The pilot's camera in a drone's nose needs a clear cover, 300 a year, that keeps out grass and wind and doesn't spoil the picture.

Datum: centre of the rim, at chord-plane height; x forward. The rim meets a rounded-square body 122 mm wide, 51 high above the datum and 57 below, and should continue its surface. A mounting ring will be fitted to the inside of the first 10 mm.

The camera swings about a point 44 ahead of the rim and 20 below the datum, and its pod sweeps a ball of 26 mm radius. The bracket that carries it reaches 50 ahead of the rim and 31.5 above the datum, and is 13 wide there. The camera looks 85 degrees to each side, 80 up and straight down, so there may be no seam or rib in that field. The cover may stand up to 115 ahead of the rim.

Air load at 20 m/s is about 2.5 N. Expect knocks on landing, and 0 to 35 °C.

One seamless clear shell in these numbers is a thermoforming job: a single polished plug serves, and PETG forms clear and takes knocks without splintering. It is vacuum-formed and trimmed at the rim.

The wall is 0.8 mm at the rim and the tip, and thins to about 0.7 in the flanks between. Air load is only 2.5 N, and the double curve makes the shell stiff. The sheet starts thicker, since a draw almost as deep as the dome is high thins it; the thinnest place must be checked on first pieces.

It is 99 mm long and blends from the body's rounded square to a round tip 9 mm below the datum. The low tip gives room under the camera, where the swept ball comes closest and clears the inside by a little over 1 mm. The camera's bracket stays over 3 mm under the roof. At the rim the walls already lean inward by about 7 degrees, and the roof by 14, so the shell lifts off the plug. It carries no holes or lugs: the ring bonded inside does the holding, behind the camera's view.

On top the body slopes down to the rim at 14 degrees (8 mm in 32), and the roof leaves the rim at 14 degrees too. With the same taper as the sides it would go on at 7, which leaves a shallow hollow crease. The roof lies up to 1.3 mm lower for this, and still clears the bracket.

CAD program (FreeCAD, mm):

```python
"""Dome. The rim lies at x = -98, so the origin is 98 ahead of the brief's datum; y and z are the same."""

import math
import FreeCAD as App
import Part
from FreeCAD import Vector

BODY = [(-98, 61, 51, -57, 2.7, 0), (-130, 66, 59, -60, 2.9, 0), (-190, 72, 67, -62, 3.2, 0), (-260, 75, 71, -63, 3.4, 0),
        (-330, 75, 72, -63, 3.4, 40), (-400, 74, 70, -60, 3.3, 85), (-470, 73, 64, -56, 3.0, 94), (-540, 72, 54, -52, 2.5, 94),
        (-620, 68, 42, -45, 2.2, 90), (-700, 60, 36, -35, 2, 80), (-780, 50, 27, -22, 2, 62), (-840, 42, 21, -12, 2, 44), (-897, 34, 16, -4, 2, 30)]
NOSE_X = BODY[0][0]
DOME_LENGTH, DOME_TIP_Z, DOME_WALL, DOME_TAPER = 99, -9, 0.8, 0.16
ROOF_DROP = 13.2                           # lets the roof leave the rim at 14 degrees, as the body meets it; fades out toward the tip


def dome_section(s, wall):
    """The section at the share s of the dome's length, `wall` under its skin."""
    _, half, top, bottom, n, _ = BODY[0]
    top -= ROOF_DROP * s * (1 - s) ** 3
    size, n = math.sqrt(1 - s * s) * (1 - DOME_TAPER * s * (2 - s) ** 0.5), n + (2 - n) * s
    points = []
    for turn in ((k + 0.5) * math.pi / 16 for k in range(32)):
        c, h = math.cos(turn), math.sin(turn)
        r = size / (abs(c) ** n + abs(h) ** n) ** (1 / n)
        points.append(Vector(NOSE_X + s * (DOME_LENGTH - wall), r * c * (half - wall), DOME_TIP_Z * abs(s) ** 1.5 + r * h * ((top if h > 0 else -bottom) - wall)))
    curve = Part.BSplineCurve()
    curve.interpolate(Points=points, PeriodicFlag=True, Parameters=[float(k) for k in range(33)])
    return Part.Wire([curve.toShape()])


def dome_body(wall):
    shares = [math.sin(k * math.radians(87) / 30) for k in range(-2, 31)]
    return Part.makeLoft([dome_section(s, wall) for s in shares], True, False, False, 8)


behind_rim = Part.makeBox(20, 200, 200, Vector(NOSE_X - 20, -100, -100))
dome = dome_body(0).cut(behind_rim).cut(dome_body(DOME_WALL))

result = dome
Part.show(result)
```
